A linear actuator needs a tube round its lead screw to guide the nut and hold the limit switches. From the screw's axis, x points to the switches; z runs forward from the tube's rear end.
- A plastic nut slides from z = 14.5 to 76.5 mm without turning, against 0.9 N m, or 2.7 N m in a jam. Its back has a 13 mm radius; its flanks converge at 7° each and end at x = 15.4.
- A switch board, 0.8 x 10.4 mm, enters from the rear, inner face at x = 18.45. Solder joints stand 0.5 mm behind it, over 0.25 mm film.
- The housing locates the back at 14.5 mm radius and a flat at x = 22. Two 2.9 mm tapping screws enter the rear end at (18.2, ±8).
- M3.5 screws enter along x at z = 3 and 92.
- A cap seats at z = 99.5. Its 5 mm spigot seals outward with a 1.8 mm O-ring in a 1.35 mm gap.
- Hosed down; 20,000 a year.

Nut, board and rear screws all need shapes that run along the tube, so one extrusion in 6063-T6 provides them. It is sawn, machined and anodised against wear and water.

The D section leaves the nut 0.2 mm of play and stops it turning. A jam stresses the 1.3 mm wall to only 2,700 / (2 × 840 mm² × 1.3) = 1.2 MPa in shear.

A slot of 1.1 x 10.8 mm holds the board's edges. It crosses a channel 8.4 mm wide, through which the switches face the nut. The channel's floor at x = 20.2 clears the solder joints and leaves 1.8 mm of wall, three turns of M3.5 thread.

The 2.4 mm screw ports open into the tube through slits, so the die needs one core instead of three.

An O-ring cannot seal across rails and slits. The front 5.2 mm is therefore milled to a plain D with a 1.1 mm wall and a sloped lead-in for the ring. The free ring stands 1.8 − 1.35 = 0.45 mm proud, so the edge of a lead-in that opens by only 0.4 mm a side can still cut it. The lead-in therefore opens by 0.6 mm a side, which leaves 0.5 mm of wall at the edge.

The model, in build123d:

```python
"""Guide tube."""

from math import cos, radians, sin, tan
from build123d import *

TUBE_R, TUBE_SIDE, TUBE_FLANK, TUBE_CORNER = 14.5, 22, 7, 2
TUBE_Z, TUBE_L, TUBE_WALL = 8.5, 99.5, 1.3  # rear end's z in the whole actuator, length and wall; the model's own rear end is at z = 0
PORTS, PORT_D = [(18.2, 8), (18.2, -8)], 2.4  # screw ports
RAIL_X, RAIL_Y, CHANNEL_X = 15.8, 4.2, 20.2  # rails beside the switch channel
MOUTH_WALL, MOUTH_CORNER, MOUTH_L, MOUTH_LEAD = 1.1, 4.2, 5.2, 0.6  # milled mouth in which the cap's O-ring seals radially
SIDE_SCREW_Z = (11.5, 100.5)  # in the whole actuator, like TUBE_Z
SIDE_THREAD = 3.5
BOARD_X = 18.45
BOARD_T = 0.8
BOARD_W = 10.4


def polar(r, angle, about=(0, 0)):
    return about[0] + r * cos(radians(angle)), about[1] + r * sin(radians(angle))


def flank_y(grow, x):
    return (TUBE_R + grow) / cos(radians(TUBE_FLANK)) - x * tan(radians(TUBE_FLANK))


def tube_outline(grow=0, corner=TUBE_CORNER):
    """The guide tube's D section, grown all round."""
    r, side = TUBE_R + grow, TUBE_SIDE + grow
    top, bottom = polar(r, 90 - TUBE_FLANK), polar(r, TUBE_FLANK - 90)
    with BuildSketch() as outline:
        with BuildLine():
            ThreePointArc(top, (-r, 0), bottom)
            Polyline(bottom, (side, -flank_y(grow, side)), (side, flank_y(grow, side)), top)
        make_face()
        fillet(outline.vertices().group_by(Axis.X)[-1], corner)
    return outline.sketch


def mouth_outline(inset=0):
    return tube_outline(-MOUTH_WALL - inset, MOUTH_CORNER - inset)


def discs(d, *places):
    with BuildSketch() as outline:
        with Locations(*places or [(0, 0)]):
            Circle(d / 2)
    return outline.sketch


def oblong(x0, x1, width, corner):
    with BuildSketch() as outline:
        with Locations(((x0 + x1) / 2, 0)):
            RectangleRounded(x1 - x0, width, corner)
    return outline.sketch


def prism(outline, start, end, draft=0, edge=0, mode=Mode.ADD):
    """Extrudes an outline from one z to another; it narrows by the draft, and its far edge may be rounded."""
    with BuildPart() as body:
        extrude(outline, abs(end - start), taper=draft)
        if edge:
            fillet(body.edges().group_by(Axis.Z)[-1], edge)
        if end < start:
            mirror(about=Plane.XY, mode=Mode.REPLACE)
    return add(Pos(Z=start) * body.part, mode=mode)


def cross_hole(d, z, start, end):
    extrude(Plane.YZ.offset(start) * discs(d, (0, z)), end - start, mode=Mode.SUBTRACT)


def tube_section():
    with BuildSketch() as room:
        add(tube_outline(-TUBE_WALL))
        with Locations((RAIL_X, 0)):
            Rectangle(TUBE_SIDE, 2 * TUBE_R, align=(Align.MIN, Align.CENTER), mode=Mode.SUBTRACT)
        add(oblong(0, CHANNEL_X, 2 * RAIL_Y, 0.4))
        add(oblong(BOARD_X - 0.2, BOARD_X + BOARD_T + 0.1, BOARD_W + 0.4, 0.4))
        fillet(room.vertices().filter_by_position(Axis.X, RAIL_X - 0.01, RAIL_X + 0.01), 0.4)
        with Locations(*PORTS):
            Circle(PORT_D / 2)
            Rectangle(PORT_D + 1, PORT_D / 2, align=(Align.MAX, Align.CENTER))
    with BuildSketch() as section:
        add(tube_outline())
        add(room.sketch, mode=Mode.SUBTRACT)
    return section.sketch


with BuildPart() as tube:
    prism(tube_section(), 0, TUBE_L)
    prism(mouth_outline(), TUBE_L, TUBE_L - MOUTH_L, mode=Mode.SUBTRACT)
    prism(mouth_outline(-MOUTH_LEAD), TUBE_L, TUBE_L - 1.2, 30, mode=Mode.SUBTRACT)  # deep enough to meet the mouth's wall without a step
    for z in SIDE_SCREW_Z:
        cross_hole(SIDE_THREAD, z - TUBE_Z, CHANNEL_X, TUBE_SIDE)

result = tube.part
```
